Two of these face each other in a small gripper and hold a plastic sprue, 4 to 10 mm thick, with up to 0.5 kg hanging from it. One piece should serve both sides. Heights are from the pivot.

- Pivot: a hardened 4 mm pin, 7 mm from the gripper's centre plane.
- Gripper body: a slot 12 mm wide, with its roof at +41 mm; the body ends at −7 mm.
- Drive: a 3 mm pin on the centre plane, shared by both jaws, moves from +34 mm (open) to +22 mm (shut) with 98 N. It sits in a tang 3.8 mm thick, in the middle of the slot.
- The sprue is gripped about 34 mm below the pivot.
- Pins and slots must resist wear over a cycle every few seconds.
- 800 a year.

The drive pin only moves straight, so the jaw's lever has a slot that leans about 30°. The 12 mm stroke then turns the jaw by 12°, and the tips open to 17 mm. Near shut, each jaw gets 49 N along the stroke, which is 99 N across the slot. At 15.7 mm from the pivot that gives 46 N at the sprue before friction.

The lever is 3.8 mm thick and stands to one side of the tang. Turned half round, the same jaw puts its lever on the other side. Round the pivot the jaw is 11.7 mm wide, to fill the 12 mm slot; below the body it widens to 20 mm.

The pad is 24 mm long and leans in by 6°, so that two pads stand parallel on a sprue of about 8 mm. Crossed grooves, 1.2 mm deep and 2.4 mm wide at 3 mm pitch, leave teeth with flats about 0.6 mm square, whose edges bite into plastic. The jaw is milled from C45 and hardened all over, because slot, bore and teeth all wear.

The model, in build123d:

```python
"""Jaw."""

from math import cos, radians, sin, tan
from build123d import *

X = Vector(1, 0, 0)
CUT = Mode.SUBTRACT
STANDING = (Align.CENTER, Align.CENTER, Align.MIN)
GRIP_STROKE = 12
GRIP_SLOT = 12
JAW_BORE = 4.13
JAW_PIVOT_Y = 7
JAW_L = 40
JAW_W = 20
JAW_OPEN = 12
JAW_PIN_UP = 34
PAD_L, PAD_TILT = 24, 6  # the pads lean in, and stand parallel on a sprue of 8
PAD_TOP = (PAD_L * tan(radians(PAD_TILT)) - JAW_PIVOT_Y, PAD_L - JAW_L)
JAW_OUTLINE = [(-JAW_PIVOT_Y, -JAW_L), (-2.5, -JAW_L, 1), (5, -14, 2), (5, 4), (4.5, 40, 3), (-1.5, 40, 3), (-12.5, 21, 4), (-5.5, 6, 6), (-5.5, -4, 6), (*PAD_TOP, 6)]
JAW_HUB, JAW_HUB_ZS, TANG_T = GRIP_SLOT / 2 - 0.15, (-11, 5), 3.8
JAW_LEVER = TANG_T / 2 + 0.15
TOOTH, TOOTH_PITCH = 1.2, 3  # crossed grooves leave teeth with flats of about 0.6
JAW_TEETH, JAW_FLUTES = [TOOTH_PITCH * k - JAW_L - 1 for k in range(1, 7)], [TOOTH_PITCH * (k - 2.5) for k in range(6)]


def outline(corners):
    """A face through corners (x, y), or (x, y, radius) where it is rounded."""
    face = Face(Wire.make_polygon([c[:2] for c in corners]))
    for x, y, *radius in corners:
        if radius and radius[0]:
            face = face.fillet_2d(radius[0], [face.vertices().sort_by_distance((x, y, 0))[0]])
    return face


def block(x0, x1, y0, y1, z0, z1, mode=Mode.ADD):
    with Locations((x0, y0, z0)):
        Box(x1 - x0, y1 - y0, z1 - z0, align=Align.MIN, mode=mode)


def pins(points, way, d, length, mode=Mode.ADD):
    with Locations(*[Plane(p, z_dir=way) for p in points]):
        Cylinder(d / 2, length, align=STANDING, mode=mode)


def holes(points, way, d, depth, lead_in=0):
    pins(points, way, d, depth, CUT)
    if lead_in:
        with Locations(*[Plane(p, z_dir=way) for p in points]):
            Cone(d / 2 + lead_in, d / 2, lead_in, align=STANDING, mode=CUT)


PIN_SHUT = Vector(-JAW_PIVOT_Y, JAW_PIN_UP - GRIP_STROKE)
PIN_OPEN = Vector(-JAW_PIVOT_Y, JAW_PIN_UP).rotate(Axis.Z, -JAW_OPEN)


def tooth_root(z):
    """The y of the grooves' bottom at a height on the pad."""
    return (z + JAW_L) * tan(radians(PAD_TILT)) - JAW_PIVOT_Y + TOOTH


run = (PIN_OPEN - PIN_SHUT).normalized() * 0.3
with BuildPart() as jaw:
    with BuildSketch(Plane.YZ):
        add(outline(JAW_OUTLINE))
        SlotArc(Edge.make_line(PIN_SHUT - run, PIN_OPEN + run), 3.1, mode=CUT)
    extrude(amount=JAW_W / 2, both=True)
    for side in (-1, 1):
        block(*sorted((side * JAW_HUB, side * JAW_W)), -15, 15, JAW_HUB_ZS[0], 45, CUT)
    block(-JAW_W, JAW_LEVER, -15, 15, JAW_HUB_ZS[1], 45, CUT)
    holes([(-JAW_HUB, 0, 0)], X, JAW_BORE, 2 * JAW_HUB)
    with BuildSketch(Plane.YZ):
        with Locations(*[(tooth_root(z) - 1.4, z) for z in JAW_TEETH]):
            RegularPolygon(1.4, 4)
    extrude(amount=JAW_W, both=True, mode=CUT)
    top = JAW_TEETH[-1]
    with BuildSketch(Plane.XY.offset(top)) as flutes:
        with Locations(*[(x, tooth_root(top) - 1.4) for x in JAW_FLUTES]):
            RegularPolygon(1.4, 4)
    extrude(flutes.sketch, JAW_L, dir=(0, -sin(radians(PAD_TILT)), -cos(radians(PAD_TILT))), mode=CUT)

result = jaw.part
```
